An operator swings a hand lever to draw an indexer's plunger out of its notch. This shaft links the two. Heights run along the shaft from the plunger's axis towards the operator.

- Plunger: rack of module 1.5, datum line 11 mm from the plunger's axis; must move 10 mm in 45 degrees against 176 N. With the plunger in its notch, the middle of a rack gap is square opposite the shaft's axis.
- Housing: bore 14 mm from -22 to -11 mm, then 30 mm out to its mouth at 67.5 mm. The axis is 23.75 mm from the plunger's, and below it as the operator sees the plunger drawn out to the right. The shaft enters through the mouth.
- Retaining screw: 7 mm tip at 32 mm, reaching 4 mm into the 30 mm bore.
- Catch: 6 mm pin at 46 mm, reaching 5.5 mm into the 30 mm bore. It lies parallel to the plunger, on the side to which the plunger is drawn out. It holds the shaft with the plunger out; the lever then points towards the pin.
- Lever: M12 stud 18 mm long, at 87 mm. Its knob is 88 mm from the axis, pulled with 80 N.
- Coolant outside, grease inside.
- 150 a year.

The two axes leave 12.75 mm for the pitch radius, which is 17 teeth of module 1.5, and 45 degrees then gives 10.0 mm of rack travel. The teeth are 28.5 mm across, so they pass through the 30 mm bore and can be hobbed on the shaft itself.

I turn it from 42CrMo4 and harden the pinion. A pull of 80 N makes 7 N m, or about 550 N on the teeth. To carry that, the shaft has a bearing on either side of them: a 13.95 mm pilot and a 29.95 mm journal.

A groove 7.2 mm wide and 4.5 mm deep lets the retaining screw hold the shaft endways while it turns. Beyond it are a 6.5 mm hole for the catch and an O-ring groove at 60 mm, inside the mouth. The lever screws into a flat-seated M12 thread, in line with the catch hole.

The part in CadQuery (millimetres):

```python
"""Release shaft."""

from math import acos, cos, degrees, hypot, pi, radians, sin, tan
import cadquery as cq

FIT = 0.05
CORE = {6: 5, 8: 6.8, 10: 8.5, 12: 10.2, 16: 14, 20: 17.5, 36: 34}
LEVER_THREAD = (12, 22)
GLAND_W = 4
GLAND_DEPTH = 2.65
RACK_M = 1.5
RACK_TEETH = 17
RACK_PLAY = 0.1
SHAFT_D, SHAFT_NECK_D, SHAFT_PILOT_D = 30, 20, 14  # the pinion has a bearing on each side
SHAFT_Z = (-21, -10, 10, 24, 101)  # from the plunger's axis: pilot, teeth, neck, journal, end
SHAFT_GROOVE_Z, CATCH_Z, SHAFT_SEAL_Z, SHAFT_LEVER_Z, THROW = 32, 46, 60, 87, 45
CATCH_HOLE_D = 6.5
CATCH_TRAVEL = 6
CATCH_ANGLE = THROW - 90
GROOVE_W = 7.2
GROOVE_DEPTH = 4.5
LEVER_D = 16
LEVER_SEAT = 12


def polar(r, angle):
    return r * cos(radians(angle)), r * sin(radians(angle))


def radial(r, angle, z):
    """A workplane whose normal points away from the axis."""
    return cq.Workplane(cq.Plane(origin=(*polar(r, angle), z), xDir=(0, 0, 1), normal=(*polar(1, angle), 0)))


def turned(*section):
    """A solid of revolution from its half section, (r, z)."""
    return cq.Workplane("XZ").polyline(section).close().revolve(360, (0, 0, 0), (0, 1, 0))


def stepped(start, *steps):
    """The half section of a shaft from its steps, (diameter, z of its end)."""
    section = [(0, start)]
    for d, end in steps:
        section += [(d / 2, section[-1][1]), (d / 2, end)]
    return section + [(0, section[-1][1])]


def bore(place, d, depth):
    return place.circle(d / 2).extrude(-depth)


def spot_face(place, d, height=10):
    return place.circle(d / 2).extrude(height)


def gland(d, in_bore, z):
    """The steps of a shaft up to the end of an O-ring's groove."""
    return (d, z - GLAND_W / 2), (in_bore - 2 * GLAND_DEPTH, z + GLAND_W / 2)


def gear(module, teeth, backlash, start, end, shift=0):
    """20 degree involute teeth, one of them on +x."""
    pitch, angle = module * teeth / 2, radians(20)
    base, root, tip = pitch * cos(angle), pitch + module * (shift - 1.25), pitch + module * (shift + 1)
    half = (module * (pi / 2 + 2 * shift * tan(angle)) - backlash) / (2 * pitch) + tan(angle) - angle
    radii = [base + (tip - base) * (k / 4) ** 2 for k in range(5)]
    flank = [(r, degrees(half - tan(acos(base / r)) + acos(base / r))) for r in radii]
    foot, step = flank[0][1], 360 / teeth

    outline = cq.Workplane("XY", origin=(0, 0, start)).moveTo(*polar(root, -foot))
    for k in range(teeth):
        middle = k * step
        right, left = ([polar(r, middle + side * a) for r, a in flank] for side in (-1, 1))
        outline = (
            outline.lineTo(*right[0])
            .spline(right[1:], includeCurrent=True)
            .lineTo(*left[-1])
            .spline(left[-2::-1], includeCurrent=True)
            .lineTo(*polar(root, middle + foot))
            .threePointArc(polar(root, middle + step / 2), polar(root, middle + step - foot))
        )
    return (
        outline.close()
        .extrude(end - start)
        .edges("|Z")
        .filter(lambda e: hypot(e.Center().x, e.Center().y) < root + 0.01)
        .fillet(0.3 * module)
    )


def shaft_blank():
    start, pilot, teeth, neck, end = SHAFT_Z
    return (
        turned(*stepped(start, (SHAFT_PILOT_D - FIT, pilot), (SHAFT_NECK_D, neck),
                        (SHAFT_D - FIT, SHAFT_GROOVE_Z - GROOVE_W / 2), (SHAFT_D - 2 * GROOVE_DEPTH, SHAFT_GROOVE_Z + GROOVE_W / 2),
                        *gland(SHAFT_D - FIT, SHAFT_D, SHAFT_SEAL_Z), (SHAFT_D - FIT, end)))
        .faces(">Z").edges().chamfer(2)
        .faces("<Z").edges().chamfer(1)
        .union(gear(RACK_M, RACK_TEETH, RACK_PLAY, pilot, teeth))
    )


catch = radial(SHAFT_D / 2, CATCH_ANGLE, CATCH_Z)
lever = radial(LEVER_SEAT, CATCH_ANGLE, SHAFT_LEVER_Z)

result = (
    shaft_blank()
    .cut(bore(catch, CATCH_HOLE_D, CATCH_TRAVEL + 1))  # the catch drops in here at the end of the throw
    .cut(spot_face(lever, LEVER_D + 1))
    .cut(bore(lever, *LEVER_THREAD))
    .cut(bore(lever, CORE[12], SHAFT_D))
)
```
